Floor space in a small robot is short, so its computer has to sit above its motor driver. This part carries the computer.

Sizes are from a point on the base plate under the computer's middle.

- Computer: 0.85 kg, flange 143 by 90 mm, four M4 screws from above at 132 across by 70 along. Nothing can hold a nut underneath once the driver is in.
- Driver: 143 wide, 80 long and 33 high, its middle 5 mm ahead of the datum. Its plugs leave forward, and it needs air above it.
- Base plate: M4 threads 91 to each side, 38 ahead and 38 behind.
- Pillars stand from 55 mm behind the datum and from 66 ahead. Rail-mounted devices begin 112 to each side.
- A deck lies 186 above the base plate; the computer is 46 high.
- Dry indoor use, 60 a year.

A hat section spans the driver and leaves both ends open for plugs and air. It needs one laser-cut blank of 2 mm DC01 and four folds, the feet first, then zinc plating. Four separate legs would add pieces and screws for a load of only 8 N.

Outside, the hat is 160 wide, which leaves 6.5 on each side of the driver's flange. At 61 high, its underside is 26 above the driver. The computer's top then lies at 107, far below the deck.

The length of 104 supports the computer's whole flange and stays 3 clear of the rear pillars. Clinch nuts in the top take the computer's screws, so no hand has to reach beneath. The 20 mm feet point outward, where a driver reaches their screws from above.

The model, in CadQuery:

```python
"""Shelf."""

import cadquery as cq

SHEET_T = 2
SHEET_R = 2
SHELF_W, SHELF_L, SHELF_H, FLANGE = 160, 104, 61, 20
CLINCH_HOLE = {4: 5.4, 6: 8.7}

SHELF_HOLES = (SHELF_W + FLANGE + 2, 76)
COMPUTER_HOLES = (132, 70)


def hat(width, height, flange, t):
    """The outline of a hat section in sheet t: width and height outside, standing on 0."""
    x, end = width / 2, width / 2 + flange
    right = [(x - t, height - t), (x - t, 0), (end, 0), (end, t), (x, t), (x, height)]
    return right + [(-u, v) for u, v in reversed(right)]


def bends(body, corners, radius):
    """Round the long edges at the corners (x, z), on both sides of the hat."""
    return (
        body.edges("|Y")
        .filter(lambda e: (round(abs(e.Center().x), 3), round(e.Center().z, 3)) in corners)
        .fillet(radius)
    )


x = SHELF_W / 2

part = cq.Workplane("XZ").polyline(hat(SHELF_W, SHELF_H, FLANGE, SHEET_T)).close().extrude(SHELF_L / 2, both=True)
part = bends(part, [(x, SHELF_H), (x - SHEET_T, 0)], SHEET_R + SHEET_T)
part = bends(part, [(x - SHEET_T, SHELF_H - SHEET_T), (x, SHEET_T)], SHEET_R)

shelf_holes = cq.Workplane("XY").rarray(*SHELF_HOLES, 2, 2).circle(5.5 / 2).extrude(SHEET_T)
computer_holes = (
    cq.Workplane("XY", origin=(0, 0, SHELF_H))
    .rarray(*COMPUTER_HOLES, 2, 2)
    .circle(CLINCH_HOLE[4] / 2)
    .extrude(-SHEET_T)
)

result = part.cut(shelf_holes).cut(computer_holes)
```
